- Closes the underside of a robot's cast base against dust and oil mist. It is taken off only for repairs.
- Datum: the base's vertical axis, x forward, mm.
- Seat: machined flat, 6 mm above the floor. It fills a circle of radius 93 joined to a tail that reaches x = -118.5 and at least 63.5 to each side.
- The opening to close: radius 81.5, with a tail 56.5 to each side that reaches x = -109.
- M3 threads in the seat at (0, ±86.5), (74.9, ±43.3) and (-114, ±30).
- Nothing may touch the floor.
- It carries no load but its own weight.
- 800 a year.

With no load to carry, a flat sheet is enough: 1.52 mm DC01, laser-cut and zinc-plated, with no tool to pay for. Sheet and an M3 button head together take about 3.2 mm of the 6 mm, so the heads stay clear of the floor.

The outline follows the seat, 1 mm inside it at the circle, 1 mm or more at the sides and 0.5 mm at the back. That leaves a band about 10 mm wide on the casting round the front, enough for a bead of liquid gasket. Six 3.4 mm holes match the threads. The corners are rounded to 9 mm.

The model, in CadQuery:

```python
"""Bottom plate, bedded in liquid gasket on a machined seat. z = 0 is its underside, 4.48 mm above the floor."""

import math
import cadquery as cq

THIN = 1.52
CLEAR = {2.5: 2.9, 3: 3.4, 4: 4.5, 5: 5.5, 6: 6.6, 8: 9, 10: 11}


def ring(pcd, count, centre=(0, 0), first=0.5):
    """Points on a bolt circle; the first lies `first` steps from the x axis."""
    turns = [math.tau * (k + first) / count for k in range(count)]
    return [(centre[0] + pcd / 2 * math.cos(t), centre[1] + pcd / 2 * math.sin(t)) for t in turns]


BOX_BACK = -118.5
BOX_HALF = 63.5
BOTTOM_R, BOTTOM_SCREWS = 92, ring(173, 6, first=0.5)[:2] + ring(173, 6, first=0.5)[4:] + [(-114, 30), (-114, -30)]


def pedestal_plan(radius, back, half, thickness, r):
    """A disc joined to a box behind it, with the sharp corners rounded."""
    box = cq.Workplane("XY").box(-back, 2 * half, thickness, centered=(False, True, False)).translate((back, 0, 0))
    return (
        cq.Workplane("XY")
        .circle(radius)
        .extrude(thickness)
        .union(box)
        .edges("|Z")
        .filter(lambda e: e.Center().x < 0)
        .fillet(r)
    )


thickness = THIN

result = (
    pedestal_plan(BOTTOM_R, BOX_BACK + 0.5, BOX_HALF - 1, thickness, 9)
    .faces(">Z")
    .workplane(origin=(0, 0, 0))
    .pushPoints(BOTTOM_SCREWS)
    .hole(CLEAR[3])
)
```
